A sealed electrics box on an orchard cart needs its front end closed. The wall is welded into a folded trough of 2 mm 5052 aluminium sheet, 460 mm wide inside, with bottom corners of 2 mm inside radius and a rim 190 mm above its floor; the trough's sides run on 22 mm past the wall's outer face, and their rim carries the gasket's corners. Level with that rim the wall must offer the lid's foam gasket, 20 mm wide, a seat outside the box, with M5 threads 11 mm out from the wall's outer face at 65 and 195 mm to either side of the middle. It also carries an M12 pressure vent, 50 mm right of the middle as seen from outside and 36 mm above the floor; the cart is hosed down, and 50 boxes are built a year.

Wall and gasket seat come from one piece of 2 mm 5052: a laser-cut blank with a single bend along the top. The alloy matches an aluminium trough for welding and stands the wet under powder coat.

The wall is 459.4 mm wide, so it drops into the trough with 0.3 mm a side for the weld to close. Its lower corners are rounded to 2 mm to follow the trough's bends, since square ones would ride up on them. It is 190 mm high, which brings the lip level with the rim.

The lip reaches 22 mm past the outer face and carries the whole 20 mm gasket. Four 6.4 mm holes along its middle take press-in M5 nuts, because 2 mm of aluminium is too thin for a thread that is undone at every service. The vent has a 12.4 mm hole and is held by its own nut.

The part in FreeCAD (millimetres):

```python
"""Front wall."""

import math

import FreeCAD as App
import Part
from FreeCAD import Vector

TUB_W = 464
TUB_H = 192
TUB_T = 2
TUB_BEND = 2
TUB_LIP = 22
LID_END_XS = (-195, -65, 65, 195)
PANEL_PLAY = 0.4  # round what is screwed into a laser-cut hole
BREATHER, BREATHER_X, BREATHER_Z = 12, 50, 38
CLINCH_HOLE = {3: 4.2, 4: 5.4, 5: 6.4, 6: 8.7}

WALL_W, WALL_H = TUB_W - 2 * TUB_T - 0.6, TUB_H - TUB_T  # the seams are welded tight, and the rim's four corners filled and dressed flat; beads aren't drawn


def end_wall():
    """An end of the tub, lying on its inner face; its lip stands up at +y."""
    x = -WALL_W / 2
    top = TUB_T + TUB_LIP
    outer = TUB_BEND + TUB_T
    bend_y, bend_z = WALL_H - outer, outer  # centre of the bend

    def on_bend(radius):
        d = radius * math.sqrt(0.5)
        return Vector(x, bend_y + d, bend_z - d)

    a = Vector(x, 0, 0)
    b = Vector(x, bend_y, 0)
    c = Vector(x, WALL_H, bend_z)
    d = Vector(x, WALL_H, top)
    e = Vector(x, WALL_H - TUB_T, top)
    f = Vector(x, WALL_H - TUB_T, bend_z)
    g = Vector(x, bend_y, TUB_T)
    h = Vector(x, 0, TUB_T)
    section = Part.Wire([
        Part.LineSegment(a, b).toShape(),
        Part.Arc(b, on_bend(outer), c).toShape(),
        Part.LineSegment(c, d).toShape(),
        Part.LineSegment(d, e).toShape(),
        Part.LineSegment(e, f).toShape(),
        Part.Arc(f, on_bend(TUB_BEND), g).toShape(),
        Part.LineSegment(g, h).toShape(),
        Part.LineSegment(h, a).toShape(),
    ])
    part = Part.Face(section).extrude(Vector(WALL_W, 0, 0))

    corners = [
        edge for edge in part.Edges
        if edge.BoundBox.YMax < 0.01 and edge.BoundBox.XLength < 0.01
    ]
    part = part.makeFillet(TUB_BEND, corners)

    holes = [
        Part.makeCylinder(
            CLINCH_HOLE[5] / 2, 3 * TUB_T,
            Vector(hole_x, WALL_H - 2 * TUB_T, TUB_T + TUB_LIP / 2), Vector(0, 1, 0))
        for hole_x in LID_END_XS
    ]
    return part.cut(holes)


def breather_port():
    return Part.makeCylinder(
        (BREATHER + PANEL_PLAY) / 2, 3 * TUB_T,
        Vector(BREATHER_X, BREATHER_Z - TUB_T, -TUB_T))


wall, port = end_wall(), breather_port()

result = wall.cut(port)
Part.show(result)
```
